The free end of a ball screw turns inside a hollow rod that slides over it. Without support the end could whip. This part steadies it.

- Screw tip: 24.9 mm diameter. The part sits between a shoulder 31 mm across and a circlip 30 mm across, 16 mm apart.
- Rod bore: 44 mm, ground steel. It slides ±100 mm past the part, at up to 500 mm/s.
- The screw turns at up to 1,875 rpm.
- Load: only the tip's own unbalance; the rod is guided elsewhere.
- No grease reaches this place, and nobody can service it.
- Air in the rod must pass as it strokes.
- One per actuator, 30 a year.

With no grease and only a light load, acetal is the right choice: it runs dry on steel and does not score the rod's bore. Plain bronze would want oil.

The outside is 43.5 mm, so there is 0.25 mm all round. The bush then touches only when the tip starts to swing, and it does not compete with the rod's own guides. The 25 mm bore leaves 0.1 mm on the tip. The length, 15.8 mm, leaves 0.2 mm between shoulder and circlip.

A plain ring would work like a piston in the rod. Three 4 mm holes on a 35 mm circle let the air through; there they clear the circlip's ring by 0.5 mm and start right at the shoulder's edge. The circlip's lugs stand out further and can lap about 0.9 mm over one hole, which leaves most of it open. A 1.5 mm chamfer outside helps the rod slide over it. Bore and outside are turned in one chucking, so they run true to each other.

The part in CadQuery (millimetres):

```python
"""Tip bush."""

import cadquery as cq

SETTING_FIT = 0.5  # play of the bush in the rod's bore, on the diameter
ROD_BORE = 44
TIP_D = 25
TIP_BUSH_L = 16

bush = (
    cq.Workplane("XY")
    .circle((ROD_BORE - SETTING_FIT) / 2)
    .extrude(TIP_BUSH_L - 0.2)
    .edges("%CIRCLE")
    .chamfer(1.5)
)

bush = bush.faces(">Z").workplane(origin=(0, 0, 0)).hole(TIP_D)
bush = bush.edges("%CIRCLE").edges(cq.selectors.RadiusNthSelector(0)).chamfer(0.5)

# air ways
bush = (
    bush.faces(">Z")
    .workplane(origin=(0, 0, 0))
    .polarArray(35 / 2, 0, 360, 3)
    .hole(4)
)

result = bush
```
